The hub of a six-rotor spraying drone joins arms, legs and electrics; 3,000 are needed a year, for outdoor use with daily washing. From its centre in the arms' plane, nose toward +y, six octagonal tubes, 40 mm across flats, lie level every 60° from +x and begin 92 mm out; each has a saddle above on four M4 screws (102 and 148 mm out, 25.5 mm to each side), two M4 screws from below (108 and 142 mm) and a rubber collar with a 45 mm spigot at 174 mm. Four leg feet bear 26 mm below the plane at x ±110.6, y ±72; a hexagonal power board, 132 mm across flats, has its top 28 mm below; canopy and controller deck close the top at 30 mm, a cover and a plug bracket the underside, and a panel the nose. Every arm can be pushed up by 147 N at 814 mm, all at once.

Each arm brings 147 x (814 - 92) = 106 N m at its inner end, and the middle must stay open for the board. One moulding in 30% glass-filled nylon takes all the seats, and 3,000 a year pay for the tool. It is 388 mm long, 348 mm across the side sockets and 78 mm deep, with a 2.7 mm outer wall and thin ribs.

The tube troughs open upward, so the mould can draw them, and the saddles press the tubes in without play. The tubes end on 2.7 mm ribs. Six 2 mm ribs join these into a closed ring, which carries the bending round the well; above the board the well's corners have 12 mm radii. Below the board they are drawn sharp, on the side that the arms' lift puts in tension, and must get the same 12 mm before the tool is cut; the board's corners still clear them by over 2 mm. The round mouths, spigot seats and 32 mm cable ways are drilled afterwards, which saves six long slides in the mould. Bosses for inserts and hollow towers for the canopy screws are moulded in.

CAD program (CadQuery, mm):

```python
"""Body."""

from math import cos, hypot, radians, sin, tan
import cadquery as cq

DRAFT = 0.6
M3_CLEAR = 3.4
M4_CLEAR = 4.5
LEAD_IN, DRILL_POINT = 0.5, tan(radians(31))
ARMS = 6
ARM_Z = 545
ROOT_FACE = 174
ROOT_STOP = 92
ROOT_SCREWS = (108, 142)
ROOT_MOUTH, MOUTH_DEPTH, MOUTH_RIB = 42.5, 18, 162  # passes the tube's corners
SADDLE_FOOT = 10
SADDLE_GAP = 1
SADDLE_ROWS = (102, 148)
SADDLE_SCREWS = [(u, v) for u in SADDLE_ROWS for v in (-25.5, 25.5)]
TUBE = 40
SPIGOT_D = 45
SPIGOT_SEAT = 2.4
WALL, RIB, WEB = 2.7, 1.6, 1.25
BODY_RIM, BODY_CHINE, BODY_BOTTOM, BODY_CHAMFER = 30, -26, -48, 14
BODY_END, TAIL_Y, TAIL_Z = 188, -200, 10
BODY_SIDE = [(63, -164.5), (135, -123), (144, -62), (ROOT_FACE, -40)]
TAIL_PANEL, TAIL_CORNER, END_W = 34, (53.5, -197), 56
TAIL_RIM_W = 48.5  # the rim narrows under the canopy's cheeks
LOBE_TUCK = 6.5  # the side lobes narrow downward
BOX_W, BOX_WALL = 31, 2  # half width and side wall of the ribbed box round each socket
STOP_RIB = ROOT_STOP - RIB / 2 - (BODY_RIM + TUBE / 2) * tan(radians(DRAFT))  # the rib on which each tube ends
STOP_BACKING = WALL - RIB  # by which that rib, as part of the hub's ring, is thicker toward the well
SOCKET_R = TUBE / 2 + 3.3
CABLE_WAY = 32  # mouths and cable ways are drilled, which saves six long slides
WELL, WELL_CORNER, WELL_MOUTH_R = 70, 12, 58
BOSS_R = 81  # bosses for deck and cover
PAD_T = 3.5
BAY_RIBS = (WELL + 6, 110, 138, 173)
PANEL_SCREWS, PANEL_Z = [(-14, 12), (14, 12)], 2
CANOPY_WALL = 2
CANOPY_GAP = 1.8
CANOPY_RIM = BODY_RIM + CANOPY_GAP
CANOPY_TAIL = (50, -190)
CHEEK_END = 84
CANOPY_LEANS = [31, 27, 16, 20, 16, 20, 16, 30, 20]  # of the bevels, from the cheek to the nose
CANOPY_LAP, VISOR_GAP = 0.3, 0.4  # over the body's rim, and from its tail
CANOPY_SCREWS = [(0, -160), (0, 160), *((x, y) for x in (-123, 123) for y in (-108, 108))]
CANOPY_BOSS_D, CANOPY_BOSS_Z = 7.4, 25.5
TOWER_D, TOWER_BORE, TOWER_SEAT, TOWER_CUP = 10.6, 7.2, 23, 1.5
BOARD_TOP = -28
BOARD_SCREW_R = 68
LANE_W, LANE_TOP, LANE_END = 54, -35, 124
LANE_BOSS_Y = 28.4
BRACKET_SCREWS = [(131, -LANE_BOSS_Y), (131, LANE_BOSS_Y)]
SKID_X = 294
LEG_Y = 72
LEAN = 20
CUSHION_D = 30
SKID_Z = CUSHION_D / 2
LEG_TOP = (ARM_Z + BODY_CHINE - SKID_Z) / cos(radians(LEAN))
FOOT_SCREWS = [(x, y) for x in (-8, 19) for y in (-20, 20)]
ARM_ANGLES = [360 / ARMS * k for k in range(ARMS)]


def polar(r, angle):
    return r * cos(radians(angle)), r * sin(radians(angle))


def rect(x0, x1, y0, y1):
    return [(x0, y0), (x1, y0), (x1, y1), (x0, y1)]


def both_sides(half):
    return half + [(-x, y) for x, y in reversed(half) if x]


def cells(lines):
    """The spans between ribs that stand on the given lines."""
    return [(a + RIB / 2, b - RIB / 2) for a, b in zip(lines, lines[1:])]


def inset(points, by):
    """An anticlockwise outline moved inward, by one distance or by one for each edge."""
    lines = []
    for k, ((x0, y0), (x1, y1)) in enumerate(zip(points, points[1:] + points[:1])):
        length = hypot(x1 - x0, y1 - y0)
        a, b = (y0 - y1) / length, (x1 - x0) / length
        lines.append((a, b, a * x0 + b * y0 + (by[k] if isinstance(by, list) else by)))
    return [((c * e - b * f) / (a * e - b * d), (a * f - c * d) / (a * e - b * d))
            for (a, b, c), (d, e, f) in zip(lines[-1:] + lines[:-1], lines)]


def group(shapes):
    """Several solids on one workplane."""
    return cq.Workplane().newObject(shapes)


def turned(shape, angle):
    return shape.rotate(cq.Vector(0, 0, 0), cq.Vector(0, 0, 1), angle)


def placed(shape, plane):
    return shape.moved(cq.Location(plane))


def stack(*levels):
    """A flat-faceted solid through (z, outline) levels whose edges are parallel."""
    rings = [[cq.Vector(x, y, z) for x, y in points] for z, points in sorted(levels)]
    loops = [rings[0][::-1], rings[-1]]
    for low, high in zip(rings, rings[1:]):
        loops += [[low[k - 1], low[k], high[k], high[k - 1]] for k in range(len(low))]
    faces = [cq.Face.makeFromWires(cq.Wire.makePolygon(loop, close=True)) for loop in loops]
    return cq.Solid.makeSolid(cq.Shell.makeShell(faces))


def prism(points, z0, z1, draft=DRAFT):
    """An outline at z0 that narrows toward z1."""
    return stack((z0, points), (z1, inset(points, abs(z1 - z0) * tan(radians(draft)))))


def block(x0, x1, y0, y1, z0, z1):
    return cq.Solid.makeBox(x1 - x0, y1 - y0, z1 - z0, cq.Vector(x0, y0, z0))


def post(x, y, d, z0, z1, draft=0.0):
    """A round boss or hole, d across at z0, that widens toward z1."""
    base, height = cq.Plane((x, y, z0), (1, 0.4, 0), (0, 0, z1 - z0)), abs(z1 - z0)
    if not draft:
        return placed(cq.Solid.makeCylinder(d / 2, height), base)
    return placed(cq.Solid.makeCone(d / 2, d / 2 + height * tan(radians(draft)), height), base)


def hexagon(apothem):
    return [polar(apothem / cos(radians(30)), a + 30) for a in ARM_ANGLES]


FLANK = BODY_SIDE + [(x, -y) for x, y in reversed(BODY_SIDE)]
BODY_PLAN = both_sides([(TAIL_PANEL, TAIL_Y), TAIL_CORNER, *FLANK, (END_W, BODY_END)])
RIM_PLAN = both_sides([(TAIL_RIM_W, -BODY_END), *FLANK, (END_W, BODY_END)])
CANOPY_SIDE = inset(RIM_PLAN, -CANOPY_LAP)[2:10]
CANOPY_CHEEK = (CHEEK_END, CANOPY_SIDE[0][1] - (CANOPY_SIDE[0][0] - CHEEK_END) * tan(radians(30)))
CHEEK = cq.Plane((*CANOPY_TAIL, CANOPY_RIM), cq.Vector(*CANOPY_CHEEK) - cq.Vector(*CANOPY_TAIL),
                 (0, 0, 1)).rotated((90 - CANOPY_LEANS[0], 0, 0))
TAIL_SLOPE = cq.Plane((0, TAIL_Y, TAIL_Z), (1, 0, 0), (0, TAIL_Z - BODY_RIM, -BODY_END - TAIL_Y))
FOOT_X = SKID_X - LEG_TOP * sin(radians(LEAN))
FOOT_HOLES = [(s * (FOOT_X + x), s * (leg + y)) for s in (1, -1) for leg in (-LEG_Y, LEG_Y) for x, y in FOOT_SCREWS]
BOARD_SCREWS = [polar(BOARD_SCREW_R, a) for a in range(30, 360, 60)]
DECK_SCREWS = [polar(BOSS_R, a) for a in (60, 120, 240, 300)]
COVER_SCREWS = [*(polar(BOSS_R, a) for a in ARM_ANGLES[1:]), (BOSS_R, -LANE_BOSS_Y), (BOSS_R, LANE_BOSS_Y)]
WALL_BOSSES = COVER_SCREWS[-2:] + BRACKET_SCREWS  # they stand on the walls of the leads' lane
LEG_BAYS = (-60, 60, 120, 240)


def beside_arm(u, v):
    """A point u along the arm at 60 degrees and v to its left."""
    c, s = polar(1, 60)
    return u * c - v * s, u * s + v * c


def bay():
    """The wedge between the two arm boxes on either side of +y."""
    near, side = WELL + WALL, BOX_W + BOX_WALL
    return both_sides([(0, near / cos(radians(30))), beside_arm(near, side), beside_arm(250, side)])


def hub_rib():
    """Across the bay on +y. Six of them join the tubes' stop ribs into a ring, which carries the arms' bending round the well."""
    x, y = beside_arm(STOP_RIB - STOP_BACKING / 2, BOX_W + BOX_WALL / 2)
    return prism(rect(-x, x, y - BOX_WALL / 2, y + BOX_WALL / 2), BODY_RIM, BODY_CHINE, -DRAFT)


def socket_outside():
    r, flat = SOCKET_R, 9.6
    half = [(flat, -r), (r, -flat), (r + 0.15, 0), (r, flat), (flat, r)]
    return placed(prism(both_sides(half), WELL, ROOT_FACE, 0), cq.Plane.named("YZ"))


def trough(u0, u1, r):
    """From the rim down to the lower half of an octagon, between two ribs."""
    flat, slope = r * tan(radians(22.5)), tan(radians(DRAFT))
    level = lambda z, half: (z, rect(u0 + (BODY_RIM - z) * slope, u1 - (BODY_RIM - z) * slope, -half, half))
    return stack(level(BODY_RIM, r + (BODY_RIM + flat) * slope), level(-flat, r), level(-r, flat))


def arm_box_pockets():
    """What is cored out above and below the trough of one arm, which lies along x."""
    inner, outer, side = WELL + WALL - RIB / 2, ROOT_FACE - WALL + RIB / 2, BOX_W + RIB / 2
    chamfer_top, stop_back = ROOT_FACE - BODY_CHAMFER - 1.5, STOP_RIB - STOP_BACKING
    above = (
        group([prism(rect(*u, *v), BODY_RIM, WEB)
               for u in cells([inner, stop_back]) + cells([STOP_RIB, *SADDLE_ROWS, MOUTH_RIB, outer])
               for v in ((-BOX_W, 1 - SOCKET_R), (SOCKET_R - 1, BOX_W))])
        .combine()
        .cut(group([post(u, v, 9, BODY_RIM, 0, DRAFT) for u, v in SADDLE_SCREWS]))
        .union(group([trough(*u, TUBE / 2)
                      for u in cells([inner, BOSS_R, stop_back]) + cells([STOP_RIB, MOUTH_RIB, outer])]))
        .union(prism(rect(*cells([STOP_RIB, MOUTH_RIB])[0], -BOX_W, BOX_W), BODY_RIM, SADDLE_FOOT - SADDLE_GAP))
    )
    below = (
        group([prism(rect(*u, *v), BODY_BOTTOM, -WEB)
               for u in cells([inner, *ROOT_SCREWS, chamfer_top]) for v in cells([-side, -16, 0, 16, side])])
        .combine()
        .union(group([prism(rect(*u, *v), BODY_BOTTOM, -WEB)
                      for u in cells([chamfer_top, outer])
                      for v in cells([-side, -19, -11.4, -3.8, 3.8, 11.4, 19, side])]))
        .cut(socket_outside())
        .cut(group([post(u, 0, 13, BODY_BOTTOM, -20, DRAFT) for u in ROOT_SCREWS]))
        .cut(group([post(u, v, 8.4, -7.5, 0, DRAFT) for u, v in SADDLE_SCREWS]))
    )
    return [*above.solids().vals(), *below.solids().vals()]


def body_room(wall):
    """What lies inside the body's outer wall, from the rim down to the chine."""
    rim = inset(RIM_PLAN, wall)
    lean = (BODY_RIM - BODY_CHINE) * tan(radians(DRAFT))
    return stack((BODY_RIM, rim), (0, inset(rim, lean / 2)),
                 (BODY_CHINE, inset(rim, [LOBE_TUCK if k in (3, 5, 13, 15) else lean for k in range(len(rim))])))


def tail_chamfers(wall):
    """What the tail's upper corners give up to the canopy's cheeks."""
    right = placed(block(-15, 25, -30, 10, -CANOPY_WALL - VISOR_GAP - wall, 10), CHEEK)
    return group([right, right.mirror("YZ")])


def behind_tail(wall):
    """What lies beyond the tail's slope, or beyond the inside of its wall."""
    return placed(block(-80, 80, -40, 60, -wall, 40), TAIL_SLOPE)


def bay_pockets():
    """What is cored out between the arm boxes."""
    above = (
        group([turned(prism(bay(), BODY_RIM, BODY_CHINE + PAD_T), a) for a in LEG_BAYS])
        .combine()
        .union(group([turned(prism(bay(), BODY_RIM, WEB), a) for a in (0, 180)]))
        .intersect(body_room(WALL))
        .cut(group([prism(rect(-160, 160, y - RIB / 2, y + RIB / 2), 10, BODY_CHINE, -DRAFT) for y in (-LEG_Y, LEG_Y)]))
        .cut(group([turned(hub_rib(), a) for a in ARM_ANGLES]))
    )
    near, far = BAY_RIBS[-1] + RIB / 2, BODY_END - WALL
    corner = prism([(42.8, near), (57.2, near), (54, far), (42.8, far)], BODY_BOTTOM, -WEB)
    below = (
        group([prism(rect(*x, *y), BODY_BOTTOM, -WEB) for y in cells(BAY_RIBS[:3]) for x in cells([-70, 0, 70])])
        .combine()
        .union(group([prism(rect(*x, *y), BODY_BOTTOM, -WEB)
                      for y in cells(BAY_RIBS[2:]) for x in cells([-58, -18, 18, 58])]))
        .intersect(prism(bay(), BODY_BOTTOM, 0))
        .union(group([prism(rect(*x, near, far), BODY_BOTTOM, -WEB) for x in cells(range(-42, 43, 12))]))
        .union(group([corner, corner.mirror("YZ")]))
    )
    corners = [prism([(48.6, -195), (51.6, -194.6), (53.5, -BODY_END), (48.6, -BODY_END)], BODY_BOTTOM, BODY_RIM),
               prism([(49.2, -184.5), (53.4, -184.5), (55.3, -177.5), (53.5, -177.5)], -2 * WEB, BODY_RIM - WALL)]
    tail = (
        group([prism(rect(*x, TAIL_Y + WALL + 2.5 * (abs(sum(x)) > 60), -BODY_END), BODY_BOTTOM, BODY_RIM)
               for x in cells(range(-48, 49, 12))])
        .combine()
        .union(group(corners + [c.mirror("YZ") for c in corners]))
        .cut(behind_tail(WALL))
        .cut(tail_chamfers(WALL))
    )
    ends = below.solids().vals()
    return [*above.solids().vals(), *ends, *(turned(s, 180) for s in ends), *tail.solids().vals()]


def body_moulding():
    slope = tan(radians(DRAFT))
    chine = inset(BODY_PLAN, [LOBE_TUCK if k in (4, 6, 14, 16) else -BODY_CHINE * slope for k in range(len(BODY_PLAN))])
    body = cq.Workplane(obj=stack((BODY_BOTTOM, inset(chine, BODY_CHAMFER)), (BODY_CHINE, chine),
                                  (0, BODY_PLAN), (BODY_RIM, inset(BODY_PLAN, BODY_RIM * slope))))
    body = body.cut(behind_tail(0)).cut(tail_chamfers(0))
    # Seams of the tail lamp's blank
    body = body.cut(
        cq.Workplane("XY", origin=(0, 0, -BODY_RIM))
        .pushPoints([(-TAIL_PANEL, TAIL_Y), (TAIL_PANEL, TAIL_Y)])
        .polygon(4, hypot(1.5, 1.5))
        .extrude(2 * BODY_RIM)
    )
    # Central well with the board's ledge, and the recesses for the leg sockets
    well = cq.Workplane(obj=prism(hexagon(WELL), BODY_RIM, BOARD_TOP + WALL)).edges("not #Z").fillet(WELL_CORNER)
    body = body.cut(group([well.val(), prism(hexagon(WELL), BODY_BOTTOM, BOARD_TOP),
                           post(0, 0, 2 * WELL_MOUTH_R, BODY_BOTTOM, 0)]))
    body = body.cut(group([turned(prism(bay(), BODY_BOTTOM, BODY_CHINE), a) for a in LEG_BAYS]))
    body = body.cut(group(bay_pockets()))
    pockets = arm_box_pockets()
    body = body.cut(group([turned(pocket, a) for a in ARM_ANGLES for pocket in pockets]))
    body = body.cut(prism(rect(WELL - 2, LANE_END, -LANE_W / 2, LANE_W / 2), BODY_BOTTOM, LANE_TOP))
    # Towers for the canopy, and bosses for deck, board, cover and plug bracket
    body = body.union(group([
        *(post(x, y, TOWER_D, CANOPY_BOSS_Z + TOWER_CUP, BODY_CHINE + 1 if x else 0, DRAFT) for x, y in CANOPY_SCREWS),
        *(post(x, y, 8, BODY_RIM, 1 - SOCKET_R, DRAFT) for x, y in DECK_SCREWS),
        *(post(x, y, 6.5, BOARD_TOP + 10, BOARD_TOP + 1, DRAFT) for x, y in BOARD_SCREWS),
        *(post(x, y, 8, BODY_BOTTOM, 0.6 - SOCKET_R, DRAFT) for x, y in COVER_SCREWS[:-2]),
        *(post(x, y, 8, BODY_BOTTOM, 0, DRAFT) for x, y in WALL_BOSSES),
    ]))
    xz = cq.Plane.named("XZ")
    body = body.cut(group([
        *(post(x, y, CANOPY_BOSS_D + 0.6, CANOPY_BOSS_Z, BODY_RIM, 15) for x, y in CANOPY_SCREWS),
        *(post(x, y, M3_CLEAR + 0.2, TOWER_SEAT, CANOPY_BOSS_Z) for x, y in CANOPY_SCREWS),
        *(post(x, y, TOWER_BORE, TOWER_SEAT, BODY_CHINE - 1, DRAFT) for x, y in CANOPY_SCREWS),
        *(post(x, y, 4, BODY_RIM, BODY_RIM - 10) for x, y in DECK_SCREWS),
        *(post(x, y, 3.8, BODY_RIM - 10, -5, -DRAFT) for x, y in DECK_SCREWS),
        *(post(x, y, 2.4, BOARD_TOP, 0) for x, y in BOARD_SCREWS),
        *(post(x, y, 4, BODY_BOTTOM, BODY_BOTTOM + 10) for x, y in COVER_SCREWS + BRACKET_SCREWS),
        *(post(*at, 3.8, BODY_BOTTOM + 10, -7 if at in DECK_SCREWS else -SOCKET_R, -DRAFT) for at in COVER_SCREWS[:-2]),
        *(post(x, y, 3.8, BODY_BOTTOM + 10, -WEB, -DRAFT) for x, y in WALL_BOSSES),
        *(turned(post(u, v, 5, SADDLE_FOOT, -5.5), a) for u, v in SADDLE_SCREWS for a in ARM_ANGLES),
        *(post(x, y, M4_CLEAR, BODY_CHINE, 0) for x, y in FOOT_HOLES),
        *(post(*polar(u, a), M4_CLEAR, BODY_BOTTOM, 0) for u in ROOT_SCREWS for a in ARM_ANGLES),
        *(post(*polar(u, a), 9.6, -SOCKET_R, BODY_BOTTOM, DRAFT) for u in ROOT_SCREWS for a in ARM_ANGLES),
        *(placed(post(x, z + PANEL_Z, M3_CLEAR, -BODY_END - 1, 5 - BODY_END), xz) for x, z in PANEL_SCREWS),
    ]))
    # Knock-out for the camera's lead
    return body.cut(placed(post(0, PANEL_Z + 12, 10, -BODY_END - 1, 1.7 - BODY_END), xz))


moulding = body_moulding()
r, floor = ROOT_MOUTH / 2, ROOT_FACE - MOUTH_DEPTH
seat, step = SPIGOT_D / 2, ROOT_FACE - SPIGOT_SEAT
mouth = (
    cq.Workplane("XY")
    .polyline([(WELL - 2, 0), (WELL - 2, CABLE_WAY / 2), (floor - (r - CABLE_WAY / 2) * DRILL_POINT, CABLE_WAY / 2),
               (floor, r), (step - (seat - r) * DRILL_POINT, r), (step, seat),
               (ROOT_FACE - LEAD_IN, seat), (ROOT_FACE, seat + LEAD_IN), (ROOT_FACE, 0)])
    .close()
    .revolve(360, (0, 0, 0), (1, 0, 0))
)

result = moulding.cut(group([turned(mouth.val(), a) for a in ARM_ANGLES]))
```
